- The fixed upright on the far side of a stacker's two-stage mast; 300 a year.
- Datum: the centre of its foot on the chassis leg, with y = 0 on its outer back. Sizes in mm.
- Two 91.4 mm rollers of the moving mast run in it, 800 apart, the upper one reaching 2,372 above the foot. Each presses with up to 9 kN, forward above and rearward below. Below them the upright bends with 8 kN m.
- The moving mast's web passes 58 inside the back.
- Cross ties meet its rear at heights of 142 and 657, and a head plate at 2,182 to 2,217. From there to the top a welded corner gusset stands 94 behind the rear face, and covers the switch's place.
- A lift cylinder rises 35 outside the back and 5 behind centre. Its guide takes two M6 screws, 74 apart, at height 2,199.5.
- A 24 mm safety pin enters at height 42, with play.
- Rear face: M5 cable clips at 1,222 and 1,672, 9 in from the back; an M12 x 1 switch at 2,372, 35 in.

A roller that pushes both ways needs two parallel tracks, and rolled channel has them. I saw it from 120 x 55 mm S355 channel, 14 mm thick, 2,470 mm long. The flanges stand 92 mm apart, so the rollers have 0.6 mm of play. Their tips stop 3 mm short of the moving web.

Bending gives 8,000,000 / 87,700 = 91 MPa in the full section.

The pin's hole is 25 mm, so the pin stands free and takes no daily load. The guide's M6 threads go through the web. The clip threads are blind, since they run into the edge of the web. The switch hole does go through, since the switch must see the roller.

The switch hole is drilled and tapped before the mast is welded, since the gusset then leaves only 94 mm behind it, too little for a drill and its spindle. All other holes are drilled after welding, and the tracks are masked from paint.

CAD program (build123d, mm):

```python
"""Far outer rail."""

import math
from build123d import *

SIDES = (-1, 1)
REAR = (1, 0, 0)
PITCH = {3: 0.5, 4: 0.7, 5: 0.8, 6: 1, 8: 1.25, 10: 1.5, 12: 1.75, 16: 2, 20: 2.5, 24: 3}
CLEARANCE = {3: 3.4, 4: 4.5, 5: 5.5, 6: 6.6, 8: 9, 10: 11, 12: 13.5, 16: 17.5, 24: 25}
LEG_Z = 23
LEG_H = 55
LEG_TOP = LEG_Z + LEG_H
RAIL_W, RAIL_T, FLANGE = 120, 14, 55
OUTER_X, OUTER_Y, OUTER_TOP = 198, 345, 2548
STROKE = 1500
MAST_PIN_Z = 120
MAST_PIN_D = 24
MAST_ROLLERS = (150, 950)
RAIL_CLIP_Y = 336
RAIL_CLIP_Z = (1300, 1750)
CYL_X = 203
GUIDE_Z = 2265
GUIDE_T = 25
GUIDE_PITCH = 37


def winding(corners):
    return math.copysign(1, sum(a[0] * b[1] - a[1] * b[0] for a, b in zip(corners, corners[1:] + corners[:1])))


def outline(corners):
    """A sketch through corners (u, v) or (u, v, radius)."""
    with BuildSketch() as sketch:
        Polygon(*[c[:2] for c in corners[:: int(winding(corners))]], align=None)
        for u, v, radius in (c for c in corners if len(c) > 2 and c[2]):
            fillet(sketch.vertices().sort_by_distance((u, v))[0], radius)
    return sketch.sketch


def both_sides(half):
    """The corners of one half, then their images about u = 0."""
    return half + [(-c[0], *c[1:]) for c in reversed(half)]


def aim(points, way):
    """A place at each point, with its Z axis along the way."""
    return [Plane(point, z_dir=way).location for point in points]


def holes(points, way, diameter, depth):
    """Holes into the face that looks along the way."""
    with Locations(*aim(points, way)):
        Cylinder(diameter / 2, depth, align=(Align.CENTER, Align.CENTER, Align.MAX), mode=Mode.SUBTRACT)


def blind_threads(points, way, size, depth, pitch=None):
    pitch = pitch or PITCH[size]
    holes(points, way, size, depth)
    holes(points, way, size - pitch, depth + 3 * pitch)


def channel():
    """Back on Y = 0, flanges toward +Y."""
    return outline(both_sides([(RAIL_W / 2, 0), (RAIL_W / 2, FLANGE), (RAIL_W / 2 - RAIL_T, FLANGE), (RAIL_W / 2 - RAIL_T, RAIL_T)]))


TOP_SWITCH_AT = (OUTER_Y - 35, MAST_ROLLERS[1] + STROKE)
s = 1

with BuildPart() as part:
    extrude(Rot(Z=90 + 90 * s) * channel(), OUTER_TOP - LEG_TOP)
    way = (0, s, 0)
    holes([(0, 0, MAST_PIN_Z - LEG_TOP)], way, CLEARANCE[MAST_PIN_D], RAIL_T)
    blind_threads([(RAIL_W / 2, s * (RAIL_CLIP_Y - OUTER_Y), z - LEG_TOP) for z in RAIL_CLIP_Z], REAR, 5, 10)
    holes([(CYL_X - OUTER_X + a * GUIDE_PITCH, 0, GUIDE_Z + GUIDE_T / 2 - LEG_TOP) for a in SIDES], way, 6, RAIL_T)
    if s > 0:
        holes([(RAIL_W / 2, TOP_SWITCH_AT[0] - OUTER_Y, TOP_SWITCH_AT[1] - LEG_TOP)], REAR, 12, RAIL_T)

result = part.part
```
